Three AAA cells, 33 g together, lie above this cover in the underside of a toy spider, and a child must not get at them without a tool; 30,000 are needed a year, for dry rooms. Measured in mm from the middle of the cells on the outer face, the recess is 39.3 wide, runs from 33.15 in front to 31.15 behind and is 1.8 deep, and two windows 7 wide at 10 either side of the middle open at its front edge onto ledges 2.6 above that face. At 33 behind the middle, a round recess 10.1 across and 4.4 deep leads to a boss for a 2.9 x 13 pan head screw, with room above for a 5 mm rubber washer that must keep the screw with the cover.

One screw is enough if the other end hooks in, so the door tilts in hooks first and then swings shut. It is injection moulded in PP, whose toughness suits thin hooks.

The plate is 39 x 64 x 1.8 mm and fills its recess flush. Each hook is 6 mm wide and 1.4 mm thick. It reaches 2.5 mm beyond the plate's front edge and passes over its ledge with 0.25 mm of play, and a chamfer under its nose helps it in.

At the rear, a round ear rises 4.4 mm into its recess. A 6.2 mm bore, 2.6 mm deep, sinks the screw's head below the surface, and 1.8 mm of plastic stays under it. The shank passes a 3.2 mm hole. The rubber washer grips it on the ear's inner face, so the loosened screw stays in the door.

The part in CadQuery (millimetres):

```python
"""Battery door, as fitted: the middle of the cells on the outer face lies at (0, 107, -34); y runs to the rear, z up into the toy."""

import math
import cadquery as cq

WALL = 2.2
DRAFT = 0.6  # of bosses, ribs and pockets
LONG_CLEARANCE_D = 3.2
LONG_BORE = 6.2
BOX_Y = 107
DOOR, DOOR_WIDTH, DOOR_FRONT, DOOR_REAR = 1.8, 39, 33, 31  # thickness, width, and edges from the box's middle
DOOR_SCREW = 33
DOOR_EAR_D = 9.8
DOOR_EAR = 4.4
HOOK_X, HOOK_WIDTH, HOOK_REACH, HOOK, HOOK_PLAY = 10, 6, 2.5, 1.4, 0.25
FLOOR_Z = -34


def tan(degrees):
    return math.tan(math.radians(degrees))


def post(d, z0, z1, at=(0, 0), draft=DRAFT):
    """A round post or hole, d across at z0, that widens toward z1 by its draft."""
    r = d / 2
    return (
        cq.Workplane("XZ", origin=(*at, 0))
        .polyline([(0, z0), (r, z0), (r + abs(z1 - z0) * tan(draft), z1), (0, z1)])
        .close()
        .revolve(360, (0, 0), (0, 1))
    )


def block(wide, long, z0, z1, at=(0, 0), draft=DRAFT):
    """A block, wide x long at its top z0, that widens down to z1 by its draft."""
    grow = 2 * (z0 - z1) * tan(draft)
    return (
        cq.Workplane("XY", origin=(*at, z1))
        .rect(wide + grow, long + grow)
        .workplane(offset=z0 - z1)
        .rect(wide, long)
        .loft(ruled=True)
    )


DOOR_MID, DOOR_LENGTH = BOX_Y + (DOOR_REAR - DOOR_FRONT) / 2, DOOR_FRONT + DOOR_REAR
LEDGE_Z = FLOOR_Z + WALL + 0.4
DOOR_EAR_AT, DOOR_SEAT_Z = (0, BOX_Y + DOOR_SCREW), FLOOR_Z + DOOR_EAR - DOOR

# plate and ear
door = block(DOOR_WIDTH, DOOR_LENGTH, FLOOR_Z + DOOR, FLOOR_Z, (0, DOOR_MID)).union(
    post(DOOR_EAR_D, FLOOR_Z + DOOR_EAR, FLOOR_Z, DOOR_EAR_AT, 3)
)

# hooks at the front edge
ledge = LEDGE_Z + HOOK_PLAY
y = BOX_Y - DOOR_FRONT
for x in (HOOK_X, -HOOK_X):
    hook = (
        cq.Workplane("YZ", origin=(x, 0, 0))
        .polyline([
            (y - 0.05, FLOOR_Z),
            (y + HOOK + 0.1, FLOOR_Z),
            (y + HOOK, ledge + HOOK),
            (y - HOOK_REACH, ledge + HOOK),
            (y - HOOK_REACH, ledge + 0.5),
            (y - HOOK_REACH + 1, ledge),
            (y - 0.05, ledge),
        ])
        .close()
        .extrude(HOOK_WIDTH / 2, both=True)
    )
    door = door.union(hook)

# screw hole, with the head's bore from below
door = door.cut(post(LONG_BORE, DOOR_SEAT_Z, FLOOR_Z, DOOR_EAR_AT))
door = door.cut(post(LONG_CLEARANCE_D, DOOR_SEAT_Z, FLOOR_Z + DOOR_EAR, DOOR_EAR_AT, 0))

result = door
```
